The handle of the wrist trainer slides on a 9.92 mm rod through a steel guide. With the clamp loose, a patient could pull the rod out toward himself; this end stop prevents that.

It goes on the rod's outer end, which has an M4 thread 10 deep. The guide's face is flat to 20 mm across. Its bore opens to 10.6 mm at the mouth, and on one side a keyway, 3.2 wide, reaches 6.3 from the axis. The rod's key reaches 6.1 from the axis and ends flush with the rod; it shouldn't be able to creep out. Allow for a pull of 50 N. With the rod drawn in it sits at the very end of the arm's guide, where sleeves and hands brush past. We build 600 machines a year, with one on each.

13 mm across is just enough: its edge lies 6.5 from the axis, past the key's 6.1, so it shuts the key in. It lands on the guide all round except at the keyway, whose corners lie √(6.3² + 1.6²) = 6.5 from the axis, right at the cap's edge. Away from the keyway the ring of contact is over 1 mm wide, and 50 N presses it with little more than 1 MPa.

A countersunk M4 keeps the end flush. Its head needs 2.2 mm of depth, so a 3 mm disc leaves 0.8 mm of straight bore under the cone. The outer edge has a 1 mm radius, so it doesn't catch a sleeve.

303 stainless, turned and parted off from bar, goes with the bright rod and needs no coating that the guide could chip. Tumbling takes off the last burrs.

CAD program (build123d, mm):

```python
"""Rod cap."""

from build123d import *

CLEAR = {2: 2.2, 3: 3.4, 4: 4.5, 5: 5.5}
SUNK = {3: 6.72, 4: 8.96, 5: 11.2}  # ISO 10642 heads
COVER_EDGE = 1
ROD_CAP_D = 13
ROD_CAP_H = 3
UP = (Align.CENTER, Align.CENTER, Align.MIN)

with BuildPart() as cap:
    Cylinder(ROD_CAP_D / 2, ROD_CAP_H, align=UP)
    fillet(cap.edges().sort_by(Axis.Z)[-1], COVER_EDGE)
    with Locations((0, 0, ROD_CAP_H)):
        CounterSinkHole(CLEAR[4] / 2, SUNK[4] / 2, counter_sink_angle=90)

result = cap.part
```
